A crank is needed that turns the swing of a circuit breaker's main shaft into the push that closes one pole. The shaft has six splines (21 mm bore, 25 mm outside, 5 mm wide), and the crank drives a 10 mm pin 32 mm from its axis, whose direction stands 5.2 degrees past the middle of a spline; two links hang on that pin, one on each side, 16.4 mm apart. The crank passes up to 45 N m, takes about 3 kN from the links when closed (2,400 N x 95/88 from the contacts and 390 N from an opening spring), swings 33 degrees for 10,000 operations and must not creep along the shaft; 4,500 are needed a year.

The angle between splines and pin matters most here, because it sets how far the pole's contact travels. So bore and eye are reamed in one holding, and the splines are then broached in a fixture that locates on the eye.

Plate rolled to 16 mm can be over size by more than the 0.4 mm that the links leave in all, so the blank is laser-cut from 18 mm C45 plate and milled on both faces to 16 mm. This fills the gap between the links with 0.2 mm to spare on each side. That width also keeps pressures low. In the eye, 3,000 / (10 x 16) gives 19 MPa. On the splines, 45 N m over six flanks of 2 x 16 mm at 11.5 mm radius, with three quarters bearing, gives 27 MPa.

The outline is a hub of 38 mm and an eye of 22 mm joined by straight tangents. The hub leaves 6.5 mm of steel outside the splines, enough to sink an M6 set screw 6 mm long. The screw bears on one spline's land and only keeps the crank from sliding; the flanks carry the torque. The crank is zinc-plated.

The part in FreeCAD (millimetres):

```python
"""Pole crank."""

import FreeCAD as App
import Part
from FreeCAD import Vector
from math import acos, asin, atan2, cos, degrees, dist, radians, sin


def polar(centre, radius, angle):
    return centre[0] + radius * cos(radians(angle)), centre[1] + radius * sin(radians(angle))


def heading(a, b):
    return degrees(atan2(b[1] - a[1], b[0] - a[0])) % 360


def knee(a, reach_a, b, reach_b, side):
    """Where a bar about a meets a bar about b, left (1) or right (-1) of the line from a to b."""
    span = dist(a, b)
    return polar(a, reach_a, heading(a, b) + side * degrees(acos((reach_a**2 + span**2 - reach_b**2) / (2 * reach_a * span))))


O = (0, 0)
POLE_Y = 330
GAP, WIPE = 9, 3.5
MAIN = (147, 180)
ROCK = (235, 89)
SHAFT_D = 25
PIN_D = 10
ARM_T = 16
SPLINES = 6
SPLINE_BORE = 21
SPLINE_W = 5
SPLINE_ANGLE = 162
SPLINE_ANGLES = [SPLINE_ANGLE + 360 * k / SPLINES for k in range(SPLINES)]
SET_SCREW_D = 6
ROCKER_FRONT = ROCK[0] - MAIN[0]
ROCKER_REAR = POLE_Y - ROCK[0]
ROCKER_TILT = degrees(asin((GAP + WIPE) / 2 / ROCKER_REAR))
ROCKER_PIN = polar(ROCK, ROCKER_FRONT, 180 - ROCKER_TILT)
CRANK_R = 32
TOGGLE_L = 65.5
CRANK_PIN = knee(MAIN, CRANK_R, ROCKER_PIN, TOGGLE_L, -1)
EYE_R = 11
ARM_HUB_R = 19


def contour(*runs):
    """A face in (y, z) through runs of three points on an arc, with straight lines between them."""
    runs = [[Vector(-ARM_T / 2, y, z) for y, z in run] for run in runs]
    edges = []
    for run, following in zip(runs, runs[1:] + runs[:1]):
        edges.append(Part.Arc(*run).toShape())
        edges.append(Part.LineSegment(run[-1], following[0]).toShape())
    return Part.Face(Part.Wire(edges))


def arc(centre, radius, start, end):
    return [polar(centre, radius, a) for a in (start, (start + end) / 2, end)]


def hull(*circles):
    """The outline round circles (centre, radius), listed anticlockwise."""
    normals = [heading(a, b) - degrees(acos((ra - rb) / dist(a, b))) for (a, ra), (b, rb) in zip(circles, circles[1:] + circles[:1])]
    return contour(*[arc(c, r, start, start + (end - start) % 360) for (c, r), start, end in zip(circles, normals[-1:] + normals[:-1], normals)])


CRANK_ANGLE = heading(MAIN, CRANK_PIN)
CRANK_LAND = SPLINE_ANGLES[5]


def set_screw_hole(angle, reach):  # M6
    return Part.makeCylinder(SET_SCREW_D / 2, reach, Vector(0, 0, 0), Vector(0, *polar(O, 1, angle)))


def splined_bore(angle):
    """For an arm that stands at that angle on the main shaft."""
    tip, root = (degrees(asin(SPLINE_W / d)) for d in (SHAFT_D, SPLINE_BORE))
    lands = [a - angle for a in SPLINE_ANGLES]
    return contour(*[run for a in lands for run in (arc(O, SHAFT_D / 2, a - tip, a + tip), arc(O, SPLINE_BORE / 2, a + root, a + 360 / SPLINES - root))])


reach = CRANK_R
angle = CRANK_ANGLE
land = CRANK_LAND

part = hull((O, ARM_HUB_R), ((reach, 0), EYE_R)).extrude(Vector(ARM_T, 0, 0))
part = part.cut(splined_bore(angle).extrude(Vector(ARM_T, 0, 0)))
part = part.cut(Part.makeCylinder(PIN_D / 2, ARM_T, Vector(-ARM_T / 2, reach, 0), Vector(1, 0, 0)))
part = part.cut(set_screw_hole(land - angle, ARM_HUB_R + 1))

result = part
Part.show(result)
```
